Between the motor's worm and the wheel's axle in a small toy drive, this gear turns freely on a fixed 1.5 mm steel pin, in a space that runs from 1.25 to 9.4 mm from the toy's middle plane near the frame's lower edge, and that the draft of the frame's walls narrows to 1.36 to 9.3 mm at the gear. A right-hand, single-start worm of module 0.4 and 4.8 mm pitch diameter crosses it at right angles, 7.2 mm from the pin's axis and 6.2 mm from the middle plane; a 20-tooth axle gear of the same module, 20° pressure angle and profile shift -0.3 lies 6.4 mm away, 1.5 to 4.5 mm from that plane, and on one side of the toy a 28-tooth gear with the same shift also meshes at 8 mm. The reduction is 24:1 from the worm and 20:12 to the axle, at about 790 rpm and up to 6.2 mN m at stall, with grease, and 400,000 gears are needed a year.

One acetal moulding carries both rows of teeth, so no joint has to pass the torque between them. Acetal slides well on a steel pin and against a worm.

The worm row has 24 teeth and is 2 mm wide, centred on the worm. Its teeth are straight, so the gear leaves the mould without turning; contact with the worm is then small, which is acceptable at 6.2/4.8 = 1.3 N.

The pinion has 12 teeth over 3.7 mm. So few teeth would be undercut at 20°, so they are shifted by +0.3, which matches the mates' -0.3 and keeps the centre distance standard. At stall each tooth takes 6.2/2.4 = 2.6 N, about 9 MPa over the 3 mm in mesh.

A 3.6 mm hub fills the remaining length to 7.7 mm and leaves 9.3 - 1.36 - 7.7 = 0.24 mm of end float between the drafted walls. The bore is 1.6 mm. The gate lies in a notch 0.5 mm deep across the hub's end, so its stub cannot rub on the wall.

The model, in CadQuery:

```python
"""Idler gear. z = 0 is the pinion's end, 1.5 mm from the toy's middle plane; z runs outward along the pin."""

import math
import cadquery as cq

DRAFT = 0.7
PIN_HOLE_D = 1.6
MODULE, PRESSURE_ANGLE, BACKLASH, SHIFT = 0.4, 20, 0.1, 0.3
PINION_TEETH = 12
WORM_WHEEL_TEETH = 24
WORM_Y = 6.2
GEAR_Y = 1.5
WORM_WHEEL_W = 2
GEAR_HUB_D = 3.6
GATE_SUNK = 0.5
GATE_WELL_D = 1.5
BOX_Y = (9.4, 10.5)
END_PLAY = 0.2
LEAD = math.pi * MODULE
SLOPE = math.tan(math.radians(DRAFT))


def block(x0, x1, y0, y1, tip, root):
    """A drafted rib or pocket along z, of these sizes at the tip and wider at the root."""
    more = SLOPE * abs(root - tip)
    return (
        cq.Workplane("XY", origin=((x0 + x1) / 2, (y0 + y1) / 2, tip))
        .rect(abs(x1 - x0), abs(y1 - y0))
        .workplane(offset=root - tip)
        .rect(abs(x1 - x0) + 2 * more, abs(y1 - y0) + 2 * more)
        .loft(ruled=True)
    )


def gear_outline(teeth, shift=0.0, phase=0.0):
    """Involute teeth; the first points along x, turned by phase pitches."""
    pitch, angle = MODULE * teeth / 2, math.radians(PRESSURE_ANGLE)
    base, tip, root = pitch * math.cos(angle), pitch + MODULE * (0.95 + shift), pitch - MODULE * (1.25 - shift)
    involute = lambda r: math.tan(a := math.acos(min(base / r, 1))) - a
    half = lambda r: (LEAD / 2 + 2 * shift * MODULE * math.tan(angle) - BACKLASH / 2) / (2 * pitch) + involute(pitch) - involute(r)
    at = lambda r, a: (r * math.cos(a), r * math.sin(a))
    mid = (root + tip) / 2
    outline = cq.Workplane("XY").moveTo(*at(root, 2 * math.pi * phase / teeth - half(root)))
    for k in range(teeth):
        middle = 2 * math.pi * (k + phase) / teeth
        if k:
            outline = outline.lineTo(*at(root, middle - half(root)))
        outline = (
            outline.threePointArc(at(mid, middle - half(mid)), at(tip, middle - half(tip)))
            .lineTo(*at(tip, middle + half(tip)))
            .threePointArc(at(mid, middle + half(mid)), at(root, middle + half(root)))
        )
    return outline.close()


PINION_W = WORM_Y - WORM_WHEEL_W / 2 - GEAR_Y
IDLER_L = BOX_Y[0] - END_PLAY - GEAR_Y

pinion = gear_outline(PINION_TEETH, SHIFT, 0.5).extrude(PINION_W)
worm_wheel = gear_outline(WORM_WHEEL_TEETH, 0, 0.5).extrude(WORM_WHEEL_W).translate((0, 0, PINION_W))
hub = (
    cq.Workplane("XY", origin=(0, 0, PINION_W + WORM_WHEEL_W))
    .circle(GEAR_HUB_D / 2)
    .extrude(IDLER_L - PINION_W - WORM_WHEEL_W)
)

gear = (
    pinion.union(worm_wheel)
    .union(hub)
    .faces(">Z")
    .workplane(origin=(0, 0, 0))
    .hole(PIN_HOLE_D)
    .edges("%CIRCLE")
    .filter(lambda e: e.IsClosed() and e.radius() < 1)
    .chamfer(0.2)
)
# the gate's well runs right across the hub's thin wall
gear = gear.cut(block(0, GEAR_HUB_D, -GATE_WELL_D / 2, GATE_WELL_D / 2, IDLER_L - GATE_SUNK, IDLER_L))

result = gear
```
